The thread between the nut and the head of an air coupling lies open to grit and knocks. A ring carried by the nut has to cover it. Measure forward from the nut's shoulder, against which the ring rests.

- Seat on the nut: 39.55 mm diameter with a fine straight knurl, from 0 to 3 mm. The shoulder is 42 mm across.
- The head's skirt, 37.5 mm across, ends 9.5 mm from the shoulder with the nut backed off, and 3 mm with it fully in.
- The head's wider body starts at 17.7 mm, and comes as near as 11.2 mm.
- The ring turns with the nut, covers the gap at both ends of the travel, and never touches the head.
- It stays on for life without loose parts, and survives drops onto concrete and rain.
- It should not stand out beyond the shoulder.
- 20,000 a year.

The head's movement sets the length. The ring must reach past 9.5 mm to cover the skirt's end, and stop short of 11.2 mm to miss the body. At 10.5 mm it overlaps by 1 mm with the nut backed off, and clears the body by 0.7 mm with the nut fully in.

The bore is 39.5 mm, 0.05 mm tight on the knurled seat, so pressing alone holds it. The same bore passes the 37.5 mm skirt with 1 mm of room all round. An outside of 42 mm is flush with the shoulder and leaves a 1.25 mm wall.

I turn, bore and part it from S355 steel tube in one chucking, which wastes little metal, and zinc plate it against rain. The rear edge of the bore has a 0.3 mm chamfer to start it on the seat, and both outer edges are broken. A fine line is turned around the outside.

CAD program (build123d, mm):

```python
"""Guard ring. Z = 0 is its front end, toward the head; the end at Z = 10.5 rests on the nut's shoulder."""

from build123d import *

EDGE = 0.3  # broken edges
GRIP_D = 42
RING_D, RING_BORE, RING_L = GRIP_D, 39.5, 10.5
RING_LINE_AT, RING_LINE_R, RING_LINE_DEPTH = 4.3, 0.5, 0.1  # fine turned line


def corners(sketch, *points):
    """The vertices of a sketch that lie at the given points."""
    return [sketch.vertices().sort_by_distance(p)[0] for p in points]


with BuildPart() as ring:
    with BuildSketch(Plane.XZ) as section:
        with Locations((RING_BORE / 2, 0)):
            Rectangle((RING_D - RING_BORE) / 2, RING_L, align=Align.MIN)
        chamfer(corners(section, (RING_D / 2, 0), (RING_D / 2, RING_L), (RING_BORE / 2, RING_L)), EDGE)
        with Locations((RING_D / 2 + RING_LINE_R - RING_LINE_DEPTH, RING_LINE_AT)):
            Circle(RING_LINE_R, mode=Mode.SUBTRACT)
    revolve(axis=Axis.Z)

result = ring.part
```
